On each side of a tilting machine head, an M10 screw with a 16 mm head pulls 20 kN to lock the tilt by friction against a fixed iron lug. The part under that screw head presses on the lug's outer face and passes its share of the friction torque, at a coefficient of 0.15, to a pivot that turns with the head. Measured from that face, the lug has a 22 mm bore and a crown of 26 mm radius round it, and the 22 mm pivot ends 0.5 mm below, with a 10.5 mm bore and a slot 8 mm wide and 5 mm deep across its end; the place is wet with coolant, and 1,200 a year are needed, two per table.

A plain washer could slip round under the screw head, and then only the lug's inner face would hold. This disc has a tenon that keys it to the pivot, so the outer face holds too.

At 50 mm across it stays 1 mm inside the lug's crown, but its rim adds little grip. Through the 8 mm thickness the pull spreads at 45° at best, from the 16 mm screw head to 32 mm across at the lug, where the bore takes away the inner 22 mm. The ring that is left works at a mean radius of about 13.7 mm: 0.15 × 20 kN × 13.7 mm = 41 Nm.

The tenon is 7.96 mm wide for the 8 mm slot. It is 5 mm high and the pivot ends 0.5 mm below the face, so it stops 0.5 mm short of the slot's floor and the disc always lands on the lug. The 10.5 mm screw hole splits it into two blocks, whose roots bend with 41 Nm / 13 mm × 2.75 mm / 62 mm³ = 140 MPa, which C45 carries unhardened.

The disc is turned from bar, the tenon's flats are milled, and satin chrome protects it from coolant.

The part in FreeCAD (millimetres):

```python
"""Clamp disc."""

import math
import FreeCAD as App
import Part
from FreeCAD import Vector

PLAY = 0.04  # running fits, taken off the shaft
EDGE = 0.5  # broken edges
TENON_D, TENON_W, TENON_H = 21, 8, 5  # keys each disc to its pivot, so that both faces of a lug hold the tilt
DISC_D = 50
DISC_T = 8
CLEAR = {3: 3.4, 5: 5.5, 6: 6.6, 10: 10.5}


def chamfered(corners):
    """Corners (r, z) or (r, z, chamfer) as plain points."""
    points = []
    for n, (r, z, *size) in enumerate(corners):
        for other in (corners[n - 1], corners[(n + 1) % len(corners)]) if size else ():
            share = size[0] / math.dist((r, z), other[:2])
            points.append((r + (other[0] - r) * share, z + (other[1] - z) * share))
        if not size:
            points.append((r, z))
    return points


def turned(corners):
    points = [Vector(0, r, z) for r, z in chamfered(corners)]
    profile = Part.Face(Part.makePolygon(points + points[:1]))
    return profile.revolve(Vector(0, 0, 0), Vector(0, 0, 1), 360)


def ring(bore, outside, start, end, edge=EDGE):
    return [(bore / 2, start, EDGE), (outside / 2, start, edge), (outside / 2, end, edge), (bore / 2, end, EDGE)]


DISC = [(CLEAR[10] / 2, -TENON_H), (TENON_D / 2, -TENON_H, EDGE), (TENON_D / 2, 0), *ring(CLEAR[10], DISC_D, 0, DISC_T)[1:]]

disc = turned(DISC)
flat = (TENON_W - PLAY) / 2
for y in (flat, -flat - TENON_D):
    disc = disc.cut(Part.makeBox(TENON_D, TENON_D, TENON_H, Vector(-TENON_D / 2, y, -TENON_H)))

result = disc.removeSplitter()
Part.show(result)
```
